This is the exhaust at the tail of a jet-shaped toy drone. It should look like a ring of jet petals and glow when the lamp behind it is lit.

Distances run aft from the face of the body's round tail collar, along the collar's axis:
- The collar's end face is 28.8 mm across, and the collar behind its bevel 30.6 mm. The nozzle must not stand out past the latter.
- A foam spigot stands on that face, 4 mm long, tapering from 26.0 to 23.8 mm in diameter. The nozzle is carried on it alone.
- A 3 mm red lamp stands on the axis, its tip 7.2 mm from the face. Keep clear of it and let its light through.
- The aircraft weighs about 92 g and may fall on its tail from 1 m.
- Indoor use and dry weather outdoors; 200,000 a year.

The light asks for a clear plastic and the falls for a tough one, so this is smoked polycarbonate, injection moulded.

The shape is a hollow cone, 15.5 mm long, narrowing from 28.8 mm at the collar to 16.4 mm at the free end. The wide end matches the collar's face, so the outline runs on without a step. Inside and outside both narrow toward the tail, so the mould opens along the axis with no slides.

The wall is 1.35 mm, measured radially. Its bore follows the spigot's taper with 0.03 mm to spare on the radius, which centres the nozzle and leaves a film for glue.

Sixteen grooves, 0.4 mm wide and 0.2 mm deep, run down the outside and draw the petals. They leave 1.15 mm of wall. Each ends in a notch 1 mm wide and 1.4 mm deep through the rim, so the end looks slotted. The notches widen slightly toward the rim, to leave the mould.

CAD program (FreeCAD, mm):

```python
"""Nozzle."""

import FreeCAD as App
import Part
from FreeCAD import Vector
import math

LENGTH = 360
NOZZLE_X = 344.5
NOZZLE = [(0, 14.4), (4, 13.3), (12, 9.8), (LENGTH - NOZZLE_X, 8.2)]  # along it, radius
NOZZLE_WALL, PETALS, PETAL_SEAM, PETAL_NOTCH, PETAL_NOTCH_L = 1.35, 16, 0.2, 1.0, 1.4


def tan(degrees):
    return math.tan(math.radians(degrees))


def polygon(points):
    return Part.Face(Part.makePolygon(points + points[:1]))


def make_nozzle():
    """Its axis is z; the wide end lies on z = 0."""
    end, radius = NOZZLE[-1]
    profile = polygon([Vector(r, 0, x) for x, r in NOZZLE]
                      + [Vector(r - NOZZLE_WALL, 0, x) for x, r in NOZZLE[::-1]])
    nozzle = profile.revolve(Vector(0, 0, 0), Vector(0, 0, 1), 360)

    seam = polygon([Vector(r + 1, -PETAL_SEAM, x) for x, r in NOZZLE]
                   + [Vector(r - PETAL_SEAM, -PETAL_SEAM, x) for x, r in NOZZLE[::-1]])
    groove = seam.extrude(Vector(0, 2 * PETAL_SEAM, 0))

    z0, z1 = end - PETAL_NOTCH_L, end + 1
    y0 = PETAL_NOTCH / 2
    y1 = y0 + (z1 - z0) * tan(3)
    notch = polygon([
        Vector(radius - 3, -y0, z0),
        Vector(radius - 3, y0, z0),
        Vector(radius - 3, y1, z1),
        Vector(radius - 3, -y1, z1),
    ]).extrude(Vector(5, 0, 0))

    cuts = []
    for k in range(PETALS):
        for tool in (groove, notch):
            cuts.append(tool.rotated(Vector(0, 0, 0), Vector(0, 0, 1), k * 360 / PETALS))
    return nozzle.cut(cuts)


result = make_nozzle()
Part.show(result)
```
